Wanted: the fixed shaft for a crawler's front idler wheel. Distances run from the wheel's middle, the same on both sides.

Two taper roller bearings sit back to back. Their cones are 30 mm in the bore and 16 wide, with outer faces at 27.25. A 1 mm shim ring, 37 outside, lies behind each cone and needs a shoulder. Outside each cone comes a collar, 29 bore, reaching to 42.5; it must stay tight and keep oil in. There the slide blocks begin, each with a 29 mm bore 10 deep. An M12 screw through each block reaches in to 34.5 and draws the block against the collar.

The shaft doesn't turn. When a stone jams the track the wheel pushes on it with 40 kN. Outside the seals it is wet and gritty. Quantity: 400 a year.

Each side takes 20 kN. From the middle of the bearing to the middle of the block's bore is about 29 mm, so the 30 mm section sees 20 kN × 29 mm / 2,651 mm³, or about 220 MPa. C45 bar bears that, and the part is turned, tapped and blackened.

The middle is a 36 mm shoulder, 20.5 mm long, which backs the shims without standing past them. The bearing seats follow at 30 mm. Under the collars the shaft is 29.05 mm, a press fit of 0.05 that seals and holds. The last stretch is 28.95 mm: it leads the collar on by hand and then slips into the block. Being smaller than the bearing seat, the ends also let the cones pass freely.

The shaft is 104 mm long, 0.5 short of each bore's floor, so the screw clamps block to collar and not to the shaft's end. The M12 threads are 25 mm deep.

The part in FreeCAD (millimetres):

```python
"""Idler shaft."""

import FreeCAD as App
import Part
from FreeCAD import Vector

EDGE = 0.5
FRAME_W = 160
FRAME_T = 6
WALL_IN = FRAME_W / 2 - FRAME_T
COLLAR_STEP, COLLAR_PRESS, COLLAR_LEAD, SLIP = 1, 0.05, 2, 0.05  # a collar's bore is a step under its bearing's; the shaft is pressed into it behind a slip-fit lead
TAP_DEPTH = 25
IDLER_BEARING = (30, 62, 17.25)
IDLER_SEAT = 10
IDLER_SHOULDER = 36
IDLER_SHIM = (30.06, 37, 1)  # picked to leave the bearings 0.05 of end play; it stays inside the cone's abutment
TAPER = {IDLER_BEARING: (14, 16, 7.5, 11.927, -100.123, 111.295)}
BLOCK_T = 30
BLOCK_OUT = WALL_IN - 1.5
BLOCK_BORE_DEPTH = 10
SCREW = {12: (18, 10, 1.75, 13.5)}


def both_ends(half):
    """A turned outline (r, z) that is symmetric about z = 0."""
    return [*half, *[(r, -z) for r, z in reversed(half)]]


def turned(outline):
    """Revolved about z."""
    points = [Vector(r, 0, z) for r, z in outline]
    section = Part.Face(Part.makePolygon(points + points[:1]))
    return section.revolve(Vector(0, 0, 0), Vector(0, 0, 1), 360)


def axle_outside(bearing, shoulder_d, shoulder_at, collar, spigot=0):
    """From one end to the middle: the lead or spigot, the collar's seat, the bearing's seat and the shoulder. collar: where it starts and ends."""
    r, end, lead = bearing[0] / 2, collar[1] + spigot - EDGE, collar[1] - COLLAR_LEAD
    tip, seat = r - (COLLAR_STEP + SLIP) / 2, r - (COLLAR_STEP - COLLAR_PRESS) / 2
    return [(tip - EDGE, end), (tip, end - EDGE), (tip, lead), (seat, lead - EDGE), (seat, collar[0]), (r, collar[0] - EDGE), (r, shoulder_at), (shoulder_d / 2, shoulder_at)]


IDLER_COLLAR_AT = IDLER_SEAT + IDLER_BEARING[2]
IDLER_SHIM_AT = IDLER_COLLAR_AT - TAPER[IDLER_BEARING][1] - IDLER_SHIM[2]
BLOCK_IN = BLOCK_OUT - BLOCK_T
IDLER_AXLE = axle_outside(IDLER_BEARING, IDLER_SHOULDER, IDLER_SHIM_AT, (IDLER_COLLAR_AT, BLOCK_IN), BLOCK_BORE_DEPTH)

end, pitch = IDLER_AXLE[0][1], SCREW[12][2]
shaft = turned(both_ends([(0, end), *IDLER_AXLE]))
for side in (1, -1):
    start, inward = Vector(0, 0, side * end), Vector(0, 0, -side)
    shaft = shaft.cut(Part.makeCylinder(12 / 2, TAP_DEPTH, start, inward))
    shaft = shaft.cut(Part.makeCylinder((12 - pitch) / 2, TAP_DEPTH + 3 * pitch, start, inward))

result = shaft
Part.show(result)
```
